A robot's two-prong fork needs an upright member that joins its prongs to the tool flange. Seen from the front with the flange's axis as zero, the flange offers four M6 threads and a 6 mm dowel on a 40 mm circle, the dowel straight up, and a 25 mm centring spigot is pressed into this part. The prongs are flat bars, 76 × 8 mm, whose ends butt against it at 80 mm left and right and 141 mm down, each with three M4 threads 28 mm apart. An 8 mm thick gusset stands on each prong at 114 mm to the side, with M4 threads at 65 and 122 mm down. One prong may carry 7.5 kg, 230 mm out. Weight counts, as the wrist carries it; 400 a year.

The flange bears on the back and the prongs and gussets on the front, each in one plane, so a flat plate does the job. I laser cut it from 8 mm 6061-T6, 236 mm wide, from 43 mm above the axis to 145 mm below. Its edges end flush with the prongs and gussets. It weighs just under 1 kg.

One loaded prong brings 7.5 × 9.81 × 0.23 = 17 N m. Taken by a strip only 50 mm wide at the flange, with a section modulus of 50 × 8² / 6 = 533 mm³, that is 32 MPa, which leaves plenty for jolts.

The spigot and dowel holes are reamed in a jig, because they place the fork; the screw holes are only drilled with clearance. The M4 holes must follow the middle of 8 mm bars, so they lie 4 mm from the edge, with 1.75 mm of metal outside them. I accept that, since the screws pull along their axes and the heads still sit fully on the plate.

The model, in CadQuery:

```python
"""Back plate."""

import cadquery as cq

CLEAR = {3: 3.4, 4: 4.5, 5: 5.5, 6: 6.6, 8: 9, 10: 11, 16: 18}

TOOL_DOWEL = (0, 20)
BAR_T = 8
BACK_W, BACK_TOP, BACK_BOTTOM = 236, 43, -145
PRONG_W = 76
PRONG_ROOT_SCREWS = [
    (v * (BACK_W - PRONG_W) / 2 + y, BACK_BOTTOM + BAR_T / 2) for v in (1, -1) for y in (-28, 0, 28)
]
GUSSET_BACK_SCREWS = [
    (v * (BACK_W - BAR_T) / 2, BACK_BOTTOM + BAR_T + y) for v in (1, -1) for y in (15, 72)
]
BACK_SCREWS = PRONG_ROOT_SCREWS + GUSSET_BACK_SCREWS

plate = (
    cq.Workplane("XY")
    .moveTo(-BACK_W / 2, BACK_BOTTOM)
    .lineTo(BACK_W / 2, BACK_BOTTOM)
    .lineTo(BACK_W / 2, BACK_TOP)
    .lineTo(-BACK_W / 2, BACK_TOP)
    .close()
    .extrude(BAR_T)
)

flange_screws = cq.Workplane("XY").polarArray(40 / 2, 45, 360, 4).circle(CLEAR[6] / 2).extrude(BAR_T)
dowel = cq.Workplane("XY").pushPoints([TOOL_DOWEL]).circle(6 / 2).extrude(BAR_T)
spigot = cq.Workplane("XY").circle(25 / 2).extrude(BAR_T)
prong_and_gusset_screws = cq.Workplane("XY").pushPoints(BACK_SCREWS).circle(CLEAR[4] / 2).extrude(BAR_T)

result = plate.cut(flange_screws).cut(dowel).cut(spigot).cut(prong_and_gusset_screws)
```
